The rear end of a motor housing needs a lid that also takes the heads of the motor's long bolts.

Given, from the shaft's axis and the housing's rear face:
- housing outline 28 mm wide, from -14.2 to +30 mm high, with a roof of 48 mm radius, lower corners of 2 mm radius and eaves of 0.8 mm; walls 1.4 mm thick, inside corners of 0.8 mm radius, and a boss of 2.6 mm radius round each bolt
- four M2.5 bolts on a 23 mm square, heads 4 mm across and 2 mm high, each pulling 700 N
- the shaft's end turns 0.3 mm behind the face and may stand 0.3 mm further out
- the heads must be reachable with a key from behind, must not stand proud, and should not hold water
- the lid has to find its own place on the housing
- IP65 with liquid sealant on the joint
- total thickness behind the face up to 4 mm

Make 5,000 a year.

Everything here can be cast to size, so the cover is an A380 die casting that is only tumbled and painted. It parts on its seal face, and the outside tapers by 2°.

It is 3.2 mm thick. At the bolts notches go down to lugs 1.1 mm thick, so a 2 mm head ends 0.1 mm below the surface. The notches open to the sides, and the lower ones to the underside as well, which lets water run off. Under each head 700 N bears on 6.8 mm², or 102 MPa, which A380 stands without a washer. The 2.7 mm holes are cast, narrowest under the head to keep that area.

Inside, a hollow 1.2 mm deep leaves a 2 mm wall and clears the shaft's end by 0.9 mm, or 0.6 mm at its furthest.

A lip 1 mm deep and 1.1 mm thick follows the housing's inside, bosses included. With 0.15 mm of play it centres the cover while the sealant is wet.

The model, in build123d:

```python
"""Cover. z = 0 on its seal face, which lies flat on the housing's rear face; a lip centres it."""

import math
from build123d import *

WIDTH, CORNER_R = 28, 2
HOLE_SQUARE = 23
COVER_FRONT = 92.8
LENGTH = 96
DRAFT_OUT = 1
DRAFT_IN = 2
CAST_R = 0.8
TIP_R = 0.5
BOLT_HOLE = 2.7
HEIGHT = 44
ROOF_R = 48
EAVE_R = 0.8
KEEL = 0.2  # the housing's underside drops by this from its edges to its middle
ROOF_Y = HEIGHT - WIDTH / 2
WALL, BOSS_R = 1.4, 2.6
DOWEL_X = 8.2
DOWEL_Y = -11.9
DOWEL_BOSS_R = 1.9
NOTCH_W, COVER_EDGE = 5.4, 0.3
LUG_T = 1.1  # the thinnest wall of a die casting
COVER_WALL, COVER_LIP, COVER_LIP_T, LIP_PLAY = 2, 1, 1.1, 0.15
BASE = (Align.CENTER, Align.CENTER, Align.MIN)
CORNERS = [(x * HOLE_SQUARE / 2, y * HOLE_SQUARE / 2) for x, y in ((1, 1), (-1, 1), (-1, -1), (1, -1))]


def lean(depth, angle):
    """How far a face with this draft moves over the depth."""
    return depth * math.tan(math.radians(angle))


def drafted(first, z0, second, z1):
    """A straight-walled solid between two outlines."""
    with BuildPart() as part:
        loft([Plane.XY.offset(z0) * first, Plane.XY.offset(z1) * second], ruled=True)
    return part.part


def die_core(first, z0, second, z1):
    """A drafted core whose tip, at z0, is rounded."""
    with BuildPart() as core:
        add(drafted(first, z0, second, z1))
        fillet(min(core.faces().filter_by(Axis.Z), key=lambda face: abs(face.center().Z - z0)).edges(), TIP_R)
    return core.part


DOWELS = [(DOWEL_X, DOWEL_Y), (-DOWEL_X, DOWEL_Y)]


def roof_at(x, inset=0):
    return ROOF_Y - ROOF_R + math.sqrt((ROOF_R - inset) ** 2 - x * x)


def housing_outline(inset=0, round_eaves=True):
    half = WIDTH / 2 - inset
    eave = roof_at(half, inset)
    with BuildSketch() as sketch:
        with BuildLine():
            Polyline((-half, eave), (-half, -half), (0, -half - KEEL), (half, -half), (half, eave))
            ThreePointArc((half, eave), (0, ROOF_Y - inset), (-half, eave))
        make_face()
        fillet(sketch.vertices().group_by(Axis.Y)[1], CORNER_R - inset)
        if round_eaves:
            fillet(sketch.vertices().group_by(Axis.Y)[-1], EAVE_R - inset)
    return sketch.sketch


def inside_outline(bottom, inset, bosses=()):
    """The inside of a housing from this height up to the roof; bosses are (places, radius)."""
    half = WIDTH / 2 - WALL - inset
    eave = roof_at(half, WALL + inset)
    with BuildSketch() as sketch:
        with BuildLine():
            Polyline((-half, eave), (-half, bottom + inset), (half, bottom + inset), (half, eave))
            ThreePointArc((half, eave), (0, ROOF_Y - WALL - inset), (-half, eave))
        make_face()
        for places, r in bosses:
            with Locations(*places):
                Circle(r + inset, mode=Mode.SUBTRACT)
        fillet(sketch.vertices(), CAST_R)
    return sketch.sketch


def room_outline(inset=0, dowels=False):
    """The inside of the housing, with a boss round each bolt. The dowels' bosses are at its other end, so the cover leaves them out."""
    return inside_outline(WALL - WIDTH / 2, inset, [(CORNERS, BOSS_R), *([(DOWELS, DOWEL_BOSS_R)] if dowels else [])])


def screw_notches(grow):
    """Open to the sides above, and to the corners below."""
    with BuildSketch() as sketch:
        for x, y in CORNERS:
            high = NOTCH_W if y > 0 else 2 * NOTCH_W
            with Locations((x + math.copysign(NOTCH_W / 2, x), y - (high - NOTCH_W) / 2)):
                RectangleRounded(2 * NOTCH_W + 2 * grow, high + 2 * grow, NOTCH_W / 2 - 0.5 + grow)
    return sketch.sketch


thick = LENGTH - COVER_FRONT
lip_slope, deep = lean(COVER_LIP, DRAFT_IN), thick - COVER_WALL
lip_in = LIP_PLAY + lip_slope + COVER_LIP_T
with BuildPart() as cover:
    add(drafted(housing_outline(), 0, housing_outline(lean(thick, 2 * DRAFT_OUT)), thick))
    chamfer(cover.faces().sort_by(Axis.Z)[-1].edges(), COVER_EDGE)
    for low, high in zip(screw_notches(0).faces(), screw_notches(lean(thick - LUG_T, 2 * DRAFT_IN)).faces()):
        add(die_core(low, LUG_T, high, thick), mode=Mode.SUBTRACT)
    add(drafted(room_outline(LIP_PLAY + lip_slope), -COVER_LIP, room_outline(LIP_PLAY), 0))
    add(die_core(room_outline(lip_in + lean(COVER_LIP + deep, 2 * DRAFT_IN)), deep, room_outline(lip_in), -COVER_LIP), mode=Mode.SUBTRACT)
    with Locations(*CORNERS):
        Cone(BOLT_HOLE / 2 + lean(LUG_T, 2 * DRAFT_IN), BOLT_HOLE / 2, LUG_T, align=BASE, mode=Mode.SUBTRACT)

result = cover.part
```
